One housing is to serve three geared drives in a robot: two arms and a turntable.

Datum: the spindle's axis and the housing's outer face. The spindle is 9.9 mm across and reaches 39 mm in. Its gear wheel is 37.4 mm over the teeth and 16 mm long. A kit motor, 24 mm square, drives a pinion on a 4.8 mm axle, parallel to the spindle and 24 mm to the side. The motor's four pin holes are 16 mm beyond its own axis, 12, 20, 44 and 52 mm behind its front.

For the arms, the housing stands on a 4 mm deck, 26 mm below the axis. For the turntable, it hangs by its outer face from a 3 mm plate with screws at (10, -17) and (14, 6), sideways and up.

A bump on an arm bends the spindle with 4.5 N m. Speeds reach 10 rpm at the spindle. Three needed.

Bearings, gear space and motor seat must keep their distances, so they are one piece. Three copies suit PA12 powder printing, with bores and pin holes reamed afterwards. The nylon itself is the bearing at this speed.

Two walls, 14 and 8 mm thick, hold the spindle in 10 mm bores. Their centres are 27.6 mm apart, so the bump puts 4,500/27.6 = 163 N on each; on the thinner wall that is 2 MPa.

The space between them is 16.6 mm for the 16 mm wheel and is open above, so the wheel drops in before the spindle. The floor is 4 mm thick and lies 3.3 mm under the teeth. The pinion's axle runs in 5.1 mm holes in both walls.

The motor lies behind the inner wall, its front at 39 mm, on a pad with two windows. Three pilots underneath and two in the outer face serve both ways of mounting.

The model, in CadQuery:

```python
"""Gear cradle."""

import cadquery as cq

KIT_HOLE, KIT_BORE, KIT_BORE_DEPTH = 4.8, 6.4, 0.9
AXLE_BEARING = 5.1
MODULE = 1
PINION_TEETH = 12
WHEEL_TEETH = 36
GEAR_CENTRES = MODULE * (PINION_TEETH + WHEEL_TEETH) / 2
PILOT = 2.8
PILOT_DEPTH = 14
MOTOR_W = 24
MOTOR_PINS = (-12, -20, -44, -52)
MOTOR_LUG = 16
CRADLE_H, OUTER_WALL, GEAR_ROOM, INNER_WALL = 26, 14, 16.6, 8
CRADLE_L = OUTER_WALL + GEAR_ROOM + INNER_WALL
MOTOR_FACE = -39
CRADLE_SCREWS = [(-7, -6), (-7, 24), (-71, 24)]
CRADLE_FACE_SCREWS = [(10, -17), (14, 6)]
CRADLE_WINDOWS, CRADLE_WINDOW_Y = [(-65, -44), (-94, -77)], (19, 34)
SPINDLE_BORE = 10


def block(x, y, z):
    """A box between the given pairs of coordinates."""
    return cq.Workplane(origin=(min(x), min(y), min(z))).box(
        abs(x[1] - x[0]), abs(y[1] - y[0]), abs(z[1] - z[0]), centered=False
    )


side = [(-14, -CRADLE_H), (32, -CRADLE_H), (32, 12), (-14, 12)]
cradle = (
    cq.Workplane("YZ")
    .polyline(side)
    .close()
    .extrude(-CRADLE_L)
    .edges("|X and >Z and >Y")
    .fillet(8)
    .edges("|X and >Z and <Y")
    .fillet(10)
    .cut(block((-OUTER_WALL, INNER_WALL - CRADLE_L), (-15, 33), (4 - CRADLE_H, 13)))
)

pad = [(-CRADLE_L, 16), (-CRADLE_L, 32), (MOTOR_FACE - 6, 45), (MOTOR_FACE - 58, 45), (MOTOR_FACE - 58, 16)]
cradle = cradle.union(
    cq.Workplane("XY", origin=(0, 0, -CRADLE_H))
    .polyline(pad)
    .close()
    .extrude(CRADLE_H - MOTOR_W / 2)
    .edges("|Z and <X")
    .fillet(3)
)
for x in CRADLE_WINDOWS:
    cradle = cradle.cut(block(x, CRADLE_WINDOW_Y, (-CRADLE_H, 0)))

front = cq.Workplane("YZ")
motor_seat = cq.Workplane("XY", origin=(MOTOR_FACE, GEAR_CENTRES, -MOTOR_W / 2))
underside = cq.Workplane("XY", origin=(0, 0, -CRADLE_H))

result = (
    cradle.copyWorkplane(front)
    .pushPoints([(0, 0)])
    .cskHole(SPINDLE_BORE, SPINDLE_BORE + 2 * 0.5, 90)
    .copyWorkplane(front)
    .pushPoints([(GEAR_CENTRES, 0)])
    .hole(AXLE_BEARING, CRADLE_L)
    # The four pin holes that hold a medium motor
    .copyWorkplane(motor_seat)
    .pushPoints([(x, MOTOR_LUG) for x in MOTOR_PINS])
    .cboreHole(KIT_HOLE, KIT_BORE, KIT_BORE_DEPTH)
    .copyWorkplane(underside)
    .pushPoints(CRADLE_SCREWS)
    .circle(PILOT / 2)
    .cutBlind(PILOT_DEPTH)
    .copyWorkplane(front)
    .pushPoints(CRADLE_FACE_SCREWS)
    .hole(PILOT, OUTER_WALL)
)
```
